Each jaw of a dashboard gripper is drawn shut by a compact air cylinder that lies along the top of a box beam, 100 mm wide with 3 mm walls. Needed is the mount that holds the cylinder's rear end: a body 65.5 mm square, with M8 threads 16 mm deep on a 46.5 mm square, and its axis 40 mm above the beam's top face. The cylinder pulls with up to 1.32 kN, along the beam and away from the mount. Two per gripper, 120 a year.

With the pull along the beam and only 40 mm above it, an upright plate welded across the beam's top would be the simplest mount. The force would bend it at the weld with 1,320 × 40 = 53 N·m. At 76 mm wide and 8 mm thick, that is about 65 MPa, which the plate would bear easily.

The beam's 3 mm wall would not. Such a plate ends short of the side walls, so the top wall takes the moment in bending, about half on each side of the plate: 26,400 / (76 × 3² / 6) = 230 MPa at the weld's toes. That is below yield, but it comes with every grip. Such a weld stands about 80 MPa for two million loads, and at 230 MPa it may crack after some 80,000. Gussets that stand on the top wall would still bend the strip between them and the side walls.

So the bracket leaves the top wall alone, and the plate's foot isn't welded. Two gussets of 5 mm plate are welded to the plate's side edges. They run 60 mm back from the cylinder's end and lap 30 mm down the beam's side walls, where they are welded at both ends and along the lower edge. Each takes half the pull, 660 N, 55 mm above the middle of its lap. With the lap's ends 60 mm apart, that is 605 N up at one and down at the other, and 330 N along the beam at each. Together they load 30 mm of the 3 mm wall with about 8 MPa, a tenth of what the weld stands.

The plate bends between the gussets. The screws pull 27.25 mm in from each, which makes 660 × 27.25 = 18 N·m. Over the 50 mm of height that the gussets hold, that is 18,000 / (50 × 8² / 6) = 34 MPa. The space between the gussets stays free for the screws.

The plate and the gussets are laser-cut from S355. The plate is 78 mm high and 101 mm wide, 1 mm more than the beam, so that the gussets slip over the beam's sides. Four 9 mm holes take M8 screws from behind. They are centred 40 mm above the lower edge, so the plate can stand straight on the beam without packing. An M8 x 20 screw then reaches 12 mm into the cylinder.

The part in FreeCAD (millimetres):

```python
"""Ram bracket, drawn flat: y is up and counts from the plate's middle, so the beam's top face is at y = -39. The cylinder bears on z = 0, and the gussets run back along z. RAM_Z is the cylinder's axis above the beam's middle."""

import FreeCAD as App
import Part
from FreeCAD import Vector

BOTH = (1, -1)
CLEAR = {4: 4.5, 5: 5.5, 6: 6.6, 8: 9, 10: 11, 12: 13, 16: 16.5}


def corners_of(w, h, x=0, y=0):
    return [(x + i * w / 2, y + j * h / 2) for i in BOTH for j in BOTH]


BEAM_H = 80
GRIP_RAM = dict(bolts=corners_of(46.5, 46.5))  # ISO 21287
RAM_Z, RAM_BRACKET = 80, (101, 78, 8)  # 1 mm wider than the beam
RAM_GUSSET, RAM_GUSSET_T = [(-30, 0), (50, 0), (50, 16), (0, 60), (-30, 60)], 5  # height over the beam's top face, and z; the lowest 30 mm lap the beam's side wall


def pierce(shape, points, d):
    """Round holes through the plate."""
    holes = [Part.makeCylinder(d / 2, RAM_BRACKET[2] + 2, Vector(x, y, -1)) for x, y in points]
    return shape.cut(holes)


size = RAM_BRACKET
cuts = [([(x, y + RAM_Z - BEAM_H / 2 - RAM_BRACKET[1] / 2) for x, y in GRIP_RAM["bolts"]], CLEAR[8])]

plate = Part.makeBox(*size, Vector(-size[0] / 2, -size[1] / 2, 0))
for points, d in cuts:
    plate = pierce(plate, points, d)

gussets = []
for s in BOTH:
    x = s * (size[0] + RAM_GUSSET_T) / 2 - RAM_GUSSET_T / 2
    outline = [Vector(x, high - size[1] / 2, back) for high, back in RAM_GUSSET]
    profile = Part.Face(Part.makePolygon(outline + outline[:1]))
    gussets.append(profile.extrude(Vector(RAM_GUSSET_T, 0, 0)))

result = plate.multiFuse(gussets).removeSplitter()
Part.show(result)
```
